- Holds a twin cable clamp away from a flat face inside a robot's base and on its turning deck. 400 a year.
- The clamp is a block 67 mm wide, 30 mm long in the cables' direction and 40 mm deep, with one M8 screw through its middle. The cables run square to the mounting face.
- The clamp's middle stands 112 mm from that face.
- The face has two M6 threads, 20 mm apart, in line with the clamp's depth; the nearer lies 32 mm from the clamp's back.
- A cable may be tugged with 200 N in any direction.
- Dry, but fitters' hands and cable sheaths touch it.

One bend does the job: an L of 6 mm mild steel, 40 mm wide, laser-cut and zinc-plated. The foot is 64 mm long and takes both M6 screws in 6.6 mm holes.

The upright is 130 mm high. The clamp reaches from 97 to 127 mm, so its whole length is backed. The M8 thread is cut straight into the sheet, and no nut has to be held behind the cables.

Thickness follows from the tug. The clamp's middle lies 109 mm above the middle of the foot's sheet and 52 mm to the side of its first screw hole, so a slanting tug has a lever of up to 121 mm, and 200 N gives 24 N m. At that hole, 33 mm of width is left, and the stress is about 120 MPa, about half of the steel's yield. At 4 mm it would be near 270 MPa, and the bracket would bend. The inside radius of 8 mm spares the sheet at the fold, and tumbling takes off the sharp edges.

The part in CadQuery (millimetres):

```python
"""Harness bracket."""

import cadquery as cq

CLEARANCE = {3: 3.4, 4: 4.5, 5: 5.5, 6: 6.6, 8: 9, 10: 11, 12: 13.5, 16: 17.5, 20: 22}

LOOM_CLAMP_SCREW = 8
BRACKET = (64, 40)
BRACKET_SHEET = 6
HARNESS_REACH = 112
BRACKET_HOLES = [(x, 0) for x in (32, 52)]
BEND_RADIUS = 8  # inside

top = HARNESS_REACH + 18
bend = BRACKET_SHEET + BEND_RADIUS

bracket = (
    cq.Workplane("XZ")
    .moveTo(BRACKET[0], 0)
    .lineTo(bend, 0)
    .tangentArcPoint((0, bend), relative=False)
    .lineTo(0, top)
    .lineTo(BRACKET_SHEET, top)
    .lineTo(BRACKET_SHEET, bend)
    .tangentArcPoint((bend, BRACKET_SHEET), relative=False)
    .lineTo(BRACKET[0], BRACKET_SHEET)
    .close()
    .extrude(BRACKET[1] / 2, both=True)
)

# Clearance holes in the foot
bracket = bracket.cut(
    cq.Workplane("XY", origin=(0, 0, -1))
    .pushPoints(BRACKET_HOLES)
    .circle(CLEARANCE[6] / 2)
    .extrude(BRACKET_SHEET + 2)
)

# Tapped hole for the loom clamp's screw
bracket = bracket.cut(
    cq.Workplane("YZ", origin=(-1, 0, HARNESS_REACH))
    .circle(LOOM_CLAMP_SCREW / 2)
    .extrude(BRACKET_SHEET + 2)
)

result = bracket
```
